Design the bracket that holds a 7 inch touchscreen in the printer's front column. Two are used per machine, one across the upper pair of the screen's threads and one across the lower pair, so 120 a year.

Measure everything from the column's front face. The column is 1.5 mm painted sheet with an opening 101 mm wide and 167 mm high. The screen goes in from the front. Its bezel, 115 x 192 mm, rests on the sheet; its body, 100 x 166 mm, ends 14 mm behind the front face. The back has four M3 threads, 66 mm apart across and 126 mm apart in height, 6 mm deep. A driver box, 56 mm wide and 65 mm high, sits in the middle of the back.

Fingers press the bezel against the column, so the brackets only keep the 280 g screen from falling forward or rattling. No screws may show on the front. Indoor air, no heat to speak of.

With no screws allowed in front, the column's sheet has to be clamped between the bezel and something behind it. A shallow U does that: its web lies on the screen's back, and its two legs bear on the back of the sheet.

The legs stand 13 mm above the web's inner face. The 14 mm depth of the screen less the 1.5 mm sheet is only 12.5 mm, but legs of that height would have nothing to clamp with: the bends and the screen's depth can each be out by some 0.2 mm, and where the legs came out short, the web would seat on the screen first and the screen would rattle with up to 0.4 mm of play. With the further 0.5 mm, the web starts that far off the screen; about 10 N at each screw bows it until it meets the screen, and the sheet is clamped. With both errors at their worst, 0.1 mm of bow is left, and the legs still press.

The U is 123 mm wide outside. Its legs land 9.5 mm beyond the edges of the 101 mm opening, on solid sheet, and stay 10 mm clear of the screen's body.

Two 3.4 mm holes, 66 mm apart, take the screws. The strip is 16 mm wide, which leaves over 20 mm to the driver box.

The screen weighs under 3 N. Bowing the web takes more: some 10 N at each screw, 28 mm in from the leg, which is about 60 MPa across the hole, and DC01 yields at 140 MPa or more. Screws driven hard home may set the web slightly at the holes, but its legs go on pressing, so 1.5 mm is ample. It is laser-cut, bent twice with an inside radius of 1.5 mm, tumbled and zinc plated.

The part in CadQuery (millimetres):

```python
"""Screen bracket."""

import cadquery as cq

T = 1.5
SCREEN = (115, 192)
SCREEN_DEPTH = 14
BOW = 0.5  # the free web stands so far off the screen, and its screws bow it on
SCREEN_HOLES = (66, 126)
CLEAR = {2: 2.4, 3: 3.4, 4: 4.5, 5: 5.5, 6: 6.6, 8: 9, 10: 11}


def make_screen_bracket():
    half, low = SCREEN[0] / 2 + 4, -SCREEN_DEPTH - BOW - T
    inside = (
        cq.Workplane("XY", origin=(0, 0, low + T))
        .box(2 * (half - T), 16, SCREEN_DEPTH, centered=(True, True, False))
        .edges("|Y and <Z")
        .fillet(T)
    )
    # its legs bear on the back of the column
    return (
        cq.Workplane("XY", origin=(0, 0, low))
        .box(2 * half, 16, -T - low, centered=(True, True, False))
        .edges("|Y and <Z")
        .fillet(2 * T)
        .cut(inside)
        .faces("<Z")
        .workplane(origin=(0, 0, low))
        .pushPoints([(-SCREEN_HOLES[0] / 2, 0), (SCREEN_HOLES[0] / 2, 0)])
        .hole(CLEAR[3])
    )


result = make_screen_bracket()
```
